Two aluminium discs, each 2 mm thick, form a vial tray. Eight identical pieces hold them 36 mm apart, face to face.

Six of the eight stand at 170 mm radius, midway between vials that are 27 mm across and stand every 12° on a 180 mm radius. The other two stand near the middle, with plenty of room. The lower disc's underside slides on a hub, so nothing may protrude there. The upper disc's top should be smooth for wiping.

The worst load comes when a needle presses the lower disc down with 30 N close to one of these pieces, which then pulls on the upper disc. Solvent splashes occur. At 300 trays a year that makes 2,400 pieces.

From the centre of an outer position to the nearest vial's wall is 7.4 mm. A 6 mm round bar leaves 4.4 mm clear.

Both discs must stay flush outside, so each end takes a countersunk screw. An M2.5 head is 1.55 mm deep and disappears in a 2 mm disc. With an 8 mm screw, 6 mm is left for the spacer, and the thread is 7.5 mm deep so that the screw never bottoms. If one spacer took all 30 N, the screw's 3.4 mm² would see 9 MPa.

The length, 36 mm, is the one size that matters, because it sets the discs parallel. Both ends are faced on the lathe, chamfered by 0.3 mm and tapped. With 2,400 a year, a plain bar with no flats or steps keeps the work short. Aluminium 6061 keeps the tray light to lift.

CAD program (build123d, mm):

```python
"""Tray spacer."""

import math
from build123d import *

Z = Vector(0, 0, 1)
CUT = Mode.SUBTRACT
UPRIGHT = (Align.CENTER, Align.CENTER, Align.MIN)
PLATE = 2
PITCH = {2.5: 0.45, 3: 0.5, 4: 0.7, 5: 0.8, 6: 1, 8: 1.25, 12: 1.75, 16: 2}
LOWER_DISC_Z = 119
UPPER_DISC_Z = 157
SPACER_D, SPACER_H = 6, UPPER_DISC_Z - LOWER_DISC_Z - PLATE
SPACER_THREAD = (2.5, 7.5)


def holes(d, points, way, depth, mode=CUT):
    """Round holes from each point along a way; with Mode.ADD, round bosses."""
    with Locations(*[Plane(p, z_dir=way).location for p in points]):
        Cylinder(d / 2, depth, align=UPRIGHT, mode=mode)


def tapped(d, points, way, depth):
    """Blind threads, with the tap drill's hole running on below them."""
    holes(d, points, way, depth)
    holes(d - PITCH[d], points, way, depth + 3 * PITCH[d])


def rounded_path(points):
    """Lines through (u, v) or (u, v, radius), with an arc at each corner that has a radius."""
    spots = [Vector(p[0], p[1]) for p in points]
    edges, last = [], spots[0]
    for before, here, after, point in zip(spots, spots[1:], spots[2:], points[1:]):
        radius = point[2] if len(point) > 2 else 0
        a, b = (before - here).normalized(), (after - here).normalized()
        half = math.acos(max(-1, min(1, a.dot(b)))) / 2
        start, end = (here + way * (radius / math.tan(half)) for way in (a, b))
        if (start - last).length > 1e-6:
            edges.append(Edge.make_line(last, start))
        if radius:
            edges.append(Edge.make_three_point_arc(start, here + (a + b).normalized() * (radius / math.sin(half) - radius), end))
        last = end
    return edges + ([Edge.make_line(last, spots[-1])] if (spots[-1] - last).length > 1e-6 else [])


def outline(*points):
    """A closed sketch through corners (u, v) or (u, v, radius)."""
    middle = ((points[0][0] + points[-1][0]) / 2, (points[0][1] + points[-1][1]) / 2)
    return Face(Wire(rounded_path([middle, *points, middle]))).clean()


def turned(*profile, mode=Mode.ADD):
    """Revolves a half section (radius, z) about Z."""
    revolve(Plane.XZ * outline(*profile), Axis.Z, mode=mode)


def pillar(d, height, thread, depth):
    with BuildPart() as piece:
        turned((0, 0), (d / 2 - 0.3, 0), (d / 2, 0.3), (d / 2, height - 0.3), (d / 2 - 0.3, height), (0, height))
        tapped(thread, [(0, 0, 0)], Z, depth)
        tapped(thread, [(0, 0, height)], -Z, depth)
    return piece.part


result = pillar(SPACER_D, SPACER_H, *SPACER_THREAD)
```
